In this sprayer pump the motor turns the impeller by magnet through a closed wall. You design that wall. z runs outward from the pump housing's face.

Wet side: the housing's bore is 45.8 mm, with a 2 mm O-ring in a recess of 48.6 mm just inside the face. The impeller's back turns at z = -4.5. Its magnet is 22.6 mm across, from z = 9 to 33, and its hub ends at 35.5. It runs on a fixed 6 mm ceramic spindle, which you hold at its outer end.

Dry side: the stator has a 28 mm bore, from z = 5 to 35. A cover with a 58 mm square flange closes over it and leaves room to z = 53. Four M3 screws on a 48 mm square clamp cover, can and housing.

Pressure is 1.5 bar, with pesticides, solvents and fertilizers. 40,000 a year.

The wall stands in the motor's magnetic gap, so it should be thin and mustn't conduct, or eddy currents would heat it. It also has to resist farm chemicals and hold its size. Moulded PPS-GF40 does all of this.

Between magnet and stator there are 2.7 mm on each side. A 1.5 mm wall leaves running room for the magnet, about 0.6 mm at its tightest, and lets the cup taper for the mould. The pressure stresses it by only 0.15 × 12.4 / 1.5 = 1.2 MPa.

Past the closed end, a boss to z = 45 holds the spindle in a blind 6.1 mm seat, 7 mm deep, so there is no hole to leak. The seat is 0.1 mm wider than the spindle, which is glued in.

The flange is 58 mm square and 5 mm thick. A 45.4 mm spigot enters the housing and seals on the O-ring radially, so the seal doesn't depend on how tight the screws are. A ring-shaped groove from the wet side keeps the thick root from sinking.

CAD program (CadQuery, mm):

```python
"""Pump can. Shuts the liquid off from the stator. z runs outward from the volute's face."""

import cadquery as cq

DRAFT = 1.5
PUMP_FLANGE = 58
PUMP_SCREW = 24


def lathe(profile):
    """Revolves (radius, height) points about z."""
    return cq.Workplane("XZ").polyline(profile).close().revolve(360, (0, 0), (0, 1))


CAN_FLANGE = 5
CAN_LENGTH = 38
SPINDLE_SEAT = 6.1

flange = cq.Sketch().rect(PUMP_FLANGE, PUMP_FLANGE).vertices().fillet(6)
screws = (
    cq.Workplane("XY")
    .rect(2 * PUMP_SCREW, 2 * PUMP_SCREW, forConstruction=True)
    .vertices()
    .circle(3.6 / 2)
    .extrude(6, taper=1)
)

can = (
    cq.Workplane("XY")
    .placeSketch(flange)
    .extrude(CAN_FLANGE, taper=DRAFT)
    .union(lathe([(0, -3.6), (22.2, -3.6), (22.7, -2.9), (22.7, 1), (13.9, 1), (13.4, CAN_LENGTH), (5.6, CAN_LENGTH), (5.4, CAN_LENGTH + 7), (0, CAN_LENGTH + 7)]))
    .cut(lathe([(0, -3.6), (12.4, -3.6), (11.9, CAN_LENGTH - 2), (SPINDLE_SEAT / 2, CAN_LENGTH - 2), (SPINDLE_SEAT / 2, CAN_LENGTH + 5), (0, CAN_LENGTH + 5)]))
    .cut(lathe([(15.4, -3.6), (20.3, -3.6), (20.2, 2), (15.5, 2)]))
    .cut(screws)
)

result = can
```
